Yoke of a prosthetic elbow; 1,500 yearly; sweat, grease. Zero: hinge and upper-arm axes cross. Z up, Y along hinge, −X front; mm.

- Turning ring: bore 55.15, Z 15–24, under a plate with eight M3 at radius 24.7. Keep 42 open inside; a lid's two tabs snap into a groove there, diameter 43.6, Z 17.8–20.3.
- Bushes: outside 17 (+Y), 14 (−Y); flanges seat at Y ±25.
- Lock: diameter 36, within Y ±19; its lever, Y 9 to 11.3, reaches radius 28. Its 6 mm head at (22.7, −14.8, 8.1) pulls 4.3 kN forward, 22° upward; 2 mm keeper at X 17.5, Z 7.2.
- Stop dog: radius 25, Y −18.8 to −15.8, 3.3 kN; faces Z −2 front, 3.5 rear.
- Front: M4 at Z 6.5 with 12 mm shoe; 12 mm pad at Z 19.8; guide 4.5 at Y 12.5, Z 9.5; strap bead at Z 1.5.
- Rear pins: two 3 mm, Y ±4, Z 10.4; one 5.5, Z 18.3.
- +Y cheek pins: 5 at X 17.9, Z 9.9; 2.5 at X 4.3, Z −18.5.
- −Y cheek: 8 mm cable hole, X −16.3, Z 9.2.
- Cap: two M2.5, X −6.5, Y ±22.6, Z −18.
- Cover: inside radius 31.65, up to Z 13.4.

The stop dog sets the material. At the rear, the pocket for the lock's head leaves it about 12 mm² of the block's face, so its 3.3 kN press with about 280 MPa. The lock's 4.3 kN on the roughly 20 mm² that the 6 mm head keeps beside its slot is about 220 MPa. So I choose 7075-T6, which yields at 503 MPa. It is turned from bar, then milled from several sides, and hard anodised with its fits masked.

Up to the shoulder, the outside is a 31.5 mm radius, 0.15 mm inside the cover at its narrowest. Above, a 55 mm seat with a 42 mm bore leaves a 6.5 mm wall, 5.7 at the lid's groove, for the plate's threads. Below, two 6 mm cheeks stand at Y 19 to 25 and carry the bushes.

Between the cheeks the room opens downward, so the lock goes in from below. Two blocks stay standing: the front one stops the dog, and the rear one stops it the other way and anchors the lock. The lock room's rounded corners have a 4.8 mm radius, for a stout cutter. The shoe's slot is 13.4 mm wide. A 4 mm hole in the far cheek lets a ram press in the 2.5 mm pin.

The part in CadQuery (millimetres):

```python
"""Frame. The yoke: a seat for the clamp ring above, two cheeks for the axle's bushes below."""

import math
import cadquery as cq

DECK = 13.5
SHOULDER = 15
SEAT_TOP = 24
SHOULDER_D = 66
SEAT_D = 55
SEAT_BORE = 42
SCREW_CIRCLE, PLATE_SCREWS, SNAP_GROOVE = 24.7, 8, (17.8, 20.3, 43.6)
STOP_PIN_D = 5.5
STOP_PIN_Z = 18.3
FRICTION_Z = 6.5
SHOE_W = 12
SHOE_HEEL = -6.5
PAD_Z = 19.8
PAD_W = 12
PAD_BACK = 24.2
PAD_TIP_R = 29.1
VEE_MOUTH = 3
VEE_FLANK = 15
BEAD_Z, BEAD_GROOVE = 1.5, (4.2, 3.1, 17.4)  # height, depth and length of the groove for the strap's bead
PORT_Y, PORT_Z, PORT_D = 12.5, 9.5, 5  # the lock cable leaves by this hole; PORT_D is its wider mouth, for the guide's nose
FRAME_R, FRAME_LOW, CHEEK_IN, CHEEK_OUT = 31.5, -23, 19, 25
FRONT_IN, FRONT_OUT, FRONT_LOW, POCKET_R = -24.5, -29.8, -2, 4.8
HEEL_HALF = 6.5  # the front wall reaches down to the shoe's heel
BLOCK_IN, FRONT_BLOCK_END, REAR_BLOCK_END, REAR_BLOCK_LOW = 19, -11.5, 8.5, 3.5  # two blocks stop the dog; the rear one anchors the lock and carries the bumper
BUMPER_PIN = (3, 16)
BUMPER_PIN_Z = 10.4
BUMPER_PINS = (4, -4)
LEDGE_X, LEDGE_Z, CAP_SCREWS = -2.5, -18, [(-6.5, 22.6), (-6.5, -22.6)]
LOOM_HOLE, LOOM_HOLE_D = (-16.3, 9.2), 8  # the loom's JST ZH plug passes it
GUIDE_X = (-31.1, -28.2, -22.6)
GUIDE_D = 4.5
TIGHT = 0.02
AXLE_SMALL = 12
AXLE_BIG = 15
BUSH_CHAMFER = 0.7
DRUM_D = 29
WRAP_WIRE = (3.5, 1.3)
WRAP_HEAD = (6, 4.4)
WRAP_GRIP = 0.08
WRAP_STOCK = 0.2
WRAP_Y = -14.8
LEG_ANGLE, LEG_LENGTH, LEG_SLOT_W, KEEPER_AT, KEEPER = 68, 18, 1.6, 13.5, (2, 10)
ANCHOR_D = 5
ANCHOR_R = 20.5
ANCHOR_ANGLE = 29
WHEEL_ARM = 19
WHEEL_ANGLE = 283


def polar(r, angle, centre=(0, 0)):
    return (centre[0] + r * math.cos(math.radians(angle)), centre[1] + r * math.sin(math.radians(angle)))


def pegs(places, d, low, high):
    """Upright round pegs."""
    return cq.Workplane("XY", origin=(0, 0, low)).pushPoints(places).circle(d / 2).extrude(high - low)


def slab(x, y, z):
    """A box between two values on each axis."""
    return (
        cq.Workplane("XY")
        .box(abs(x[1] - x[0]), abs(y[1] - y[0]), abs(z[1] - z[0]), centered=False)
        .translate((min(x), min(y), min(z)))
    )


def bore_y(point, d, y0, y1):
    return cq.Workplane("ZX", origin=(point[0], y0, point[1])).circle(d / 2).extrude(y1 - y0)


def bore_x(y, z, d, x0, x1):
    return cq.Workplane("YZ", origin=(x0, y, z)).circle(d / 2).extrude(x1 - x0)


CLEARANCE = {2.5: 2.9, 3: 3.4, 4: 4.5}


def groove(low, high, root_d, top_d):
    return [(top_d / 2, low), (root_d / 2, low), (root_d / 2, high), (top_d / 2, high)]


CLAMP_RING_BORE = SEAT_D + 0.15


def vee(inner, outer):
    """The flanks of the brake's groove between two radii, as (r, z) from its middle."""
    return [(r, side * (VEE_MOUTH / 2 - (r - CLAMP_RING_BORE / 2) * math.tan(math.radians(VEE_FLANK)))) for r, side in ((inner, -1), (outer, -1), (outer, 1), (inner, 1))]


PLATE_HOLES = [polar(SCREW_CIRCLE, 360 * (k + 0.5) / PLATE_SCREWS) for k in range(PLATE_SCREWS)]
PAD_HALF = vee(PAD_BACK, PAD_TIP_R)[-1][1]
ANCHOR, WHEEL = polar(ANCHOR_R, ANCHOR_ANGLE), polar(WHEEL_ARM, WHEEL_ANGLE)
WRAP_BORE = DRUM_D - WRAP_GRIP
WRAP_COIL_R = (WRAP_BORE + WRAP_WIRE[0]) / 2 - WRAP_STOCK
LEG = cq.Location((0, WRAP_Y, 0), (0, 1, 0), 180 - LEG_ANGLE) * cq.Location((-WRAP_COIL_R, 0, 0))  # Z runs out along the wrap spring's leg, and X down from it
KEEPER_PIN = (LEG * cq.Location(((WRAP_WIRE[0] + KEEPER[0]) / 2 + 0.05, 0, KEEPER_AT))).toTuple()[0][::2]
KEEPER_END = WRAP_Y + WRAP_WIRE[1] / 2
FRAME_FOOT = (math.sqrt(FRAME_R ** 2 - FRAME_LOW ** 2), FRAME_LOW)
FRAME_HEAD = [(FRAME_R, DECK), (SHOULDER_D / 2, DECK), (SHOULDER_D / 2, SHOULDER), (SEAT_D / 2, SHOULDER), (SEAT_D / 2, SEAT_TOP - 0.4), (SEAT_D / 2 - 0.4, SEAT_TOP)]
SHOE_SLOT_X, SHOE_SLOT_W, SHOE_SLOT_R, PLATE_TAP, CAP_TAP = FRONT_IN - 0.4, SHOE_W + 1.4, 1.6, 8, 8.5
FRAME_BORE = [(SEAT_BORE / 2 + 0.4, SEAT_TOP), (SEAT_BORE / 2, SEAT_TOP - 0.6), *groove(*SNAP_GROOVE, SEAT_BORE)[::-1], (SEAT_BORE / 2, DECK - 1)]
BUSH_BORES = {1: AXLE_BIG + 2, -1: AXLE_SMALL + 2}
PAD_WINDOW, PAD_SILL, PIN_SHANK_D, RAM_HOLE_D = PAD_W + 0.1, PAD_Z - PAD_HALF - 0.1, 2.5, 4  # the ram that presses the ratchet pin in comes through the far cheek
LOOM_HOLE_END = FRONT_BLOCK_END + 1
LEG_SLOTS = [(WRAP_HEAD[0] + 0.5, WRAP_HEAD[0] / 2 + 0.6, LEG_LENGTH), (LEG_SLOT_W, WRAP_WIRE[0] / 2 + 0.5, LEG_LENGTH - 5.5)]


def lock_room(rear, top):
    """The room between the cheeks and the blocks, below `top`; `rear` is the rest of its outline behind the -Y cheek."""
    corners = [(45, CHEEK_IN), (FRONT_IN, CHEEK_IN), (FRONT_IN, FRONT_BLOCK_END), (-BLOCK_IN, FRONT_BLOCK_END), (-BLOCK_IN, -CHEEK_IN), *rear]
    return (
        cq.Workplane("XY", origin=(0, 0, top))
        .polyline(corners)
        .close()
        .extrude(-40)
        .edges("|Z")
        .filter(lambda e: e.Center().x < FRONT_IN + 1 or (e.Center().y < 1 - CHEEK_IN and e.Center().x < 40))
        .fillet(POCKET_R)
    )


LOCK_ROOMS = [
    lock_room([(45, -CHEEK_IN)], REAR_BLOCK_LOW),
    lock_room([(BLOCK_IN, -CHEEK_IN), (BLOCK_IN, REAR_BLOCK_END), (45, REAR_BLOCK_END)], DECK),
]


def leg_slot(width, top, floor):
    plane = cq.Plane(LEG * cq.Location((0, 0, floor)))
    return cq.Workplane(plane).center(8 - top, 0).slot2D(16, width).extrude(14)


def bead_groove():
    height, depth, length = BEAD_GROOVE
    return (
        slab((FRONT_OUT, FRONT_OUT + depth), (-length / 2, length / 2), (BEAD_Z - height / 2, BEAD_Z + height / 2))
        .edges("|X")
        .fillet(1.7)
    )


part = (
    cq.Workplane("XZ")
    .moveTo(*FRAME_FOOT)
    .threePointArc(polar(FRAME_R, math.degrees(math.asin(FRAME_LOW / FRAME_R)) / 2), (FRAME_R, 0))
    .polyline([*FRAME_HEAD, *FRAME_BORE, (0, DECK - 1), (0, FRAME_LOW)], includeCurrent=True)
    .close()
    .revolve(360, (0, 0, 0), (0, 1, 0))
)

# the room for the lock, less the front wall and the two blocks; the seat for the wrap spring's washer, and the slot for its leg
for room in LOCK_ROOMS:
    part = part.cut(room)
part = part.cut(slab((-40, 0), (-HEEL_HALF, HEEL_HALF), (-30, SHOE_HEEL)))
for side in (1, -1):
    part = part.cut(slab((-40, 0), (side * HEEL_HALF, side * CHEEK_IN), (-30, FRONT_LOW)))
for width, top, floor in LEG_SLOTS:
    part = part.cut(leg_slot(width, top, floor))

# flats for the bushes' flanges, the ears and the strap, and the ledge for the cap
for y, top in ((CHEEK_OUT, DECK), (FRAME_R, SHOULDER)):
    for side in (1, -1):
        part = part.cut(slab((-40, 40), (side * y, side * 40), (-30, top)))
part = part.cut(slab((-40, FRONT_OUT), (-20, 20), (-30, DECK)))
part = part.cut(slab((-40, LEDGE_X), (-40, 40), (-30, LEDGE_Z)))

# the shoe's slot, the pad's window in the seat, and the groove for the strap's bead
shoe_slot = (
    slab((SHOE_SLOT_X, SHOE_SLOT_X + 12), (-SHOE_SLOT_W / 2, SHOE_SLOT_W / 2), (DECK, SEAT_TOP))
    .edges("|Z")
    .fillet(SHOE_SLOT_R)
)
part = (
    part.cut(shoe_slot)
    .cut(slab((-30, -20), (-PAD_WINDOW / 2, PAD_WINDOW / 2), (PAD_SILL, SEAT_TOP)))
    .cut(bead_groove())
)

# holes across, from the front, from behind, from above and from below
for side, d in BUSH_BORES.items():
    cheek = cq.Workplane("ZX" if side > 0 else "XZ", origin=(0, side * CHEEK_OUT, 0))
    part = part.copyWorkplane(cheek).pushPoints([(0, 0)]).cskHole(d, d + 2 * BUSH_CHAMFER, 90, depth=CHEEK_OUT)

holes = [
    bore_y(ANCHOR, ANCHOR_D - TIGHT, CHEEK_IN - 1, 30),
    bore_y(WHEEL, PIN_SHANK_D - TIGHT, 0, 30),
    bore_y(WHEEL, RAM_HOLE_D, -30, 0),
    bore_y(KEEPER_PIN, KEEPER[0] - TIGHT, -30, KEEPER_END),
    bore_y(LOOM_HOLE, LOOM_HOLE_D, -30, LOOM_HOLE_END),
    bore_x(0, FRICTION_Z, CLEARANCE[4], -35, -20),
    bore_x(PORT_Y, PORT_Z, GUIDE_D - TIGHT, -35, -20),
    bore_x(PORT_Y, PORT_Z, PORT_D, -35, GUIDE_X[1]),
    *(bore_x(y, BUMPER_PIN_Z, BUMPER_PIN[0] - TIGHT, BLOCK_IN - 1, 35) for y in BUMPER_PINS),
    bore_x(0, STOP_PIN_Z, STOP_PIN_D - TIGHT, 20, 35),
    pegs(PLATE_HOLES, 3, SEAT_TOP - PLATE_TAP, SEAT_TOP),
    pegs(CAP_SCREWS, 2.5, LEDGE_Z, LEDGE_Z + CAP_TAP),
]
for hole in holes:
    part = part.cut(hole)

result = part
```
